Four of these per robot, 2,400 a year: they are the points by which a crane lifts the empty pedestal, at most 85 kg, with the robot taken off. Count on only two of them carrying.

Each sits on an upright side of the steel column, 62 mm below the pedestal's top. There the 8 mm wall has an M12 tapped hole, and inside there is room for a standard M12 nut, 10.8 mm high. The pull is straight up, across the hole's axis. The pedestal's top plate overhangs the wall by 10 mm, and the sling has to clear it. Crane hooks and shackles up to 25 mm thick must go in.

Lifting gear should be a recognised, marked part, so this is a forged steel eye bolt to DIN 580, size M12. Forging makes ring and shank one piece, with no weld to doubt.

The shank is 20 mm long: 8 mm of wall and 10.8 mm of nut leave just over a millimetre showing. The ring is 11 mm thick and 31 mm inside, enough for a 25 mm hook. Its centre stands 27 mm off the wall, so the sling hangs clear of the 10 mm overhang.

The upward pull tries to tip the eye. Half of 85 kg is 417 N, and at 27 mm that is 11 N m. The 30 mm collar bears on the wall and resists it at about 15 mm from the axis, which puts some 750 N into the shank, or 9 MPa in an M12 thread. The collar must therefore be screwed down tight on the wall. The ring must then stand upright, in line with the pull, because an eye bolt must not be pulled across its ring. If it comes tight at another angle, shim washers under the collar, at most 0.9 mm or half a turn of the thread, bring it upright, and the shank still fills the nut.

CAD program (OpenSCAD, mm):

```openscad
// Lifting eye, the same at front and rear.
//
// The origin is where the shank's axis meets the column's outer face. +z points away from the wall, and y is upright.

$fn = 96;

shank_radius = 6;
shank_length = 20;
collar_radius = 15;
collar_rim = 4;
neck_radius = 9;
collar_height = 10;
ring_radius = 21;
ring_wire_radius = 5.5;
ring_height = 27;


module shank_and_collar() {
    rotate_extrude()
        polygon([
            [0, -shank_length],
            [shank_radius, -shank_length],
            [shank_radius, 0],
            [collar_radius, 0],
            [collar_radius, collar_rim],
            [neck_radius, collar_height],
            [0, collar_height]
        ]);
}


module ring() {
    rotate_extrude()
        translate([ring_radius, 0])
            circle(ring_wire_radius);
}


module eye() {  // DIN 580 M12
    union() {
        shank_and_collar();
        translate([0, 0, ring_height])
            rotate([0, 90, 0])
                ring();
    }
}


eye();
```
